The links of a robot arm are held together by radial screws, whose heads would otherwise show and collect spilled drinks. They need a cover that a technician can remove and refit without tools.

- It sits on a neck 92 mm in diameter and 12 mm long.
- One end of the neck is a shoulder 95 to 96 mm across. At the other end is a gap of 0.2 to 1 mm to a part that may turn; the cover must not rub on it.
- Eight M4 heads lie 0.2 mm below the neck's surface, 6 mm from the gap's edge.
- It may stand out to 100 mm in diameter.
- It must stay put by itself while the arm swings.
- Indoor use, with skin contact and cleaning agents.
- Five per machine, 750 a year.

A plain elastic ring covers the heads, holds itself and rolls aside by hand to bare them. Being closed, it goes onto the arm before the next link is joined, and slides home once the screws are in; a torn one is replaced with that link off. So as drawn it misses a need: it can't be removed and refitted without tools. It must be cut through midway between two heads, with a dovetail tongue on one end and a matching socket in the other, so that it opens and closes by hand. A tongue 7 mm wide at its tip and 4 mm at its root is enough: stretched by 2%, rubber of about 5 N/mm² pulls with only 4 N, or 0.3 N/mm² at the root. Whether the joint stays shut when the arm is wiped down is still to be tried. I cut it from extruded EPDM tube, which resists ageing and common water-based cleaners. Slicing tube needs no mould, and one cut makes a ring.

The ring is 90 mm inside, so it is stretched by about 2% on the 92 mm neck. That keeps it in place without making it hard to pull over the shoulder. The wall is 3 mm. In place the ring is about 98 mm across, inside the 100 mm allowed.

It is 11.5 mm wide on a 12 mm neck. Of the remaining half millimetre, 0.3 mm keeps its edge back from the gap, so it does not rub on the turning part. The heads lie near the middle of its width, with rubber on both sides of them.

CAD program (build123d, mm):

```python
"""Large band, unstretched. The neck runs from the gap's edge at z = 1 to the shoulder at z = 13."""

from types import SimpleNamespace
from build123d import *

SEAM = 1  # running gap between two links
NIP = 0.2  # a clamping ring stands this far off its seat, so that its screws squeeze the bearing
LARGE = SimpleNamespace(
    name="Large", barrel=96, stub=95, cap=8, cap_round=2, neck=92,
    core=88, chamber=78, window=54, cap_seat=90, cap_spigot=11, cap_bore=80, cap_wall=2, cap_screw=8,
    rim=76, rim_high=12, recess=54, link_m=4, link_screw=16, link_n=8, link_start=22.5, dowel=4, dowel_r=32.5,
    m=3, ring_n=8, ring_pcd=83, ring_screw=20, head=90, head_deep=18, seat_deep=29,
    main=(60, 76, 8), main_deep=6.5, main_lip=2.5, seal=(64, 72, 4), ring_thick=3, clamp_pcd=48, clamp_screw=8,
    gear=20, spline=70, spline_wide=7.5, spline_pcd=62, spline_n=12, spline_hole=3.5, spline_screw=12, teeth=50.8,
    cup_long=21.3, boss=32, boss_thick=4.3, boss_pcd=24, boss_n=8, boss_m=3, boss_screw=10, hub_long=2,
    motor=(60, 14), motor_long=23, motor_bore=43, air_gap=0.6, rotor_bore=33, motor_rim=1.8, slots=18, poles=20,
    ball="6805", journal=25, ball_od=37, ball_wide=7, ball_inner=28.8, ball_outer=33.2, wave=0.6,
    shaft_bore=18, flat=1, clip=(23.9, 1.2, 29.8), case=72, pilot=71, case_screw=8, shield=5.5, shield_pcd=66, shield_screw=14,
    tube=16, tube_wall=1, tube_stock=17, sleeve=18.5, v_ring=(23, 4.5), backing=(18, 25, 1), magnets=(29, 48), nonius=22.5, read_gap=0.4, jack_pcd=35,
    brake=56, brake_long=12, brake_hub=30, brake_bore=31, lead_r=28.5, lead_hole=9, pillar=17, pillar_af=5.5,
    board=76, board_hole=14, notch=(33, 14), plugs=((-24, 0), (16, 0)), motor_plug=(27.7, 3.5), lead_rim=36.2, wire=2.6, lead=1.6,
    series="high-torque CSG type", ratio=120, rated=52, peak=72, speed=150, torque=0.7, brake_torque=0.6,  # N m and degrees a second
)
SMALL = SimpleNamespace(
    name="Small", barrel=68, stub=67, cap=7, cap_round=1.5, neck=64,
    core=60, chamber=54, window=32, cap_seat=62, cap_spigot=10, cap_bore=55, cap_wall=1.5, cap_screw=6,
    rim=51, rim_high=10, recess=33, link_m=3, link_screw=12, link_n=6, link_start=0, dowel=3, dowel_r=21,
    m=2.5, ring_n=6, ring_pcd=57, ring_screw=14, head=63, head_deep=12.5, seat_deep=22,
    main=(40, 51, 5), main_deep=5, main_lip=2, seal=(43, 48, 3), ring_thick=2, clamp_pcd=29, clamp_screw=8,
    gear=11, spline=40, spline_wide=5, spline_pcd=35, spline_n=6, spline_hole=2.9, spline_screw=10, teeth=27.94,
    cup_long=17.2, boss=17.5, boss_thick=2.4, boss_pcd=12.5, boss_n=6, boss_m=2, boss_screw=6, hub_long=1.6,
    motor=(40, 8), motor_long=15.2, motor_bore=25.5, air_gap=0.4, rotor_bore=17, motor_rim=1.5, slots=12, poles=14,
    ball="6801", journal=12, ball_od=21, ball_wide=5, ball_inner=14.9, ball_outer=18.1, wave=0.5,
    shaft_bore=8.5, flat=0.7, clip=(11.5, 1, 15.4), case=50, pilot=46, case_screw=6, shield=4, shield_pcd=45, shield_screw=10,
    tube=7, tube_wall=0.5, tube_stock=7.5, sleeve=8.6, v_ring=(11.5, 3), backing=(8, 14, 1), magnets=(23.5, 38), nonius=16.4, read_gap=0.8, jack_pcd=28,
    brake=32, brake_long=10, brake_hub=15.5, brake_bore=20.5, lead_r=17.5, lead_hole=6, pillar=15, pillar_af=4,
    board=52, board_hole=6, notch=(20.5, 9), plugs=((-17.5, -2.5), (11, 1)), motor_plug=(20.4, 2.54), lead_rim=25.4, wire=1.4, lead=0.8,
    series="CSF type", ratio=100, rated=5, peak=10, speed=180, torque=0.1, brake_torque=0.14,  # N m and degrees a second
)
COUNTERFACE_WALL = 1.5
READER = 0.9  # height of the nonius chip
for j in (LARGE, SMALL):  # the stack along the axis, from the output inward
    j.shoulder = j.barrel / 2 + SEAM  # from a barrel's axis to the neck on its stub
    j.offset = j.shoulder + j.rim_high + SEAM  # and to the next housing's front face
    j.link_z = SEAM + j.rim_high / 2
    j.floor = 2  # of the recess in the output flange
    j.main_z = -j.main_deep - j.main[2]
    j.ring_z = -j.main_deep + j.ring_thick
    j.head_z = -j.main_deep - 1 - NIP
    j.boss_z = j.main_z - j.m - 1
    j.spline_z = j.boss_z - j.cup_long
    j.web_z = j.spline_z - j.spline_wide
    j.front_z = j.web_z - j.hub_long - j.ball_wide  # rear side of the front motor bearing
    j.coil = (j.motor_long - j.motor[1]) / 2
    j.stack_z = j.front_z - 1.2 - j.coil  # front side of the laminations
    j.rotor_z = j.stack_z - j.motor[1] - 2  # rear side of the rotor
    j.rear_z = j.rotor_z - 1.5 - j.ball_wide  # rear side of the rear motor bearing
    j.case_z = j.stack_z - j.motor[1] - j.coil - 3
    j.shield_z = j.case_z - j.shield
    j.brake_z = j.shield_z - j.brake_long
    j.board_z = j.shield_z - j.pillar
    j.magnet_z, j.nonius_z = j.board_z + 2, j.board_z + READER + j.read_gap  # faces of the two encoder rings
    j.sleeve_z = j.boss_z - j.boss_thick + 0.2  # the output flange's sleeve ends inside the flexspline's boss, short of the screws' heads
    j.v_ring_z = j.boss_z - j.boss_thick - j.boss_m - j.backing[2]  # the V-ring's back bears on a ring that lies on those heads
    j.lip_z = j.v_ring_z - j.v_ring[1]
    j.nose_z, j.tail_z = j.lip_z - COUNTERFACE_WALL, j.brake_z + 0.5  # ends of the rotor shaft
    j.flats_z = (j.web_z - 0.5, j.shield_z + 0.5)  # where its two flats end
    j.case_screw_z = (j.front_z + j.stack_z) / 2
    j.skirt_z = j.case_screw_z - 1.6 * j.m  # where gear case and drive case meet
j = LARGE
outside = j.barrel
wall = (j.barrel - round(0.978 * j.neck, 1)) / 2
z0 = SEAM + 0.3
z1 = SEAM + j.rim_high - 0.2

with BuildPart() as tube:
    with BuildSketch(Plane.XY.offset(z0)):
        Circle(outside / 2)
        Circle(outside / 2 - wall, mode=Mode.SUBTRACT)
    extrude(amount=z1 - z0)

result = tube.part
```
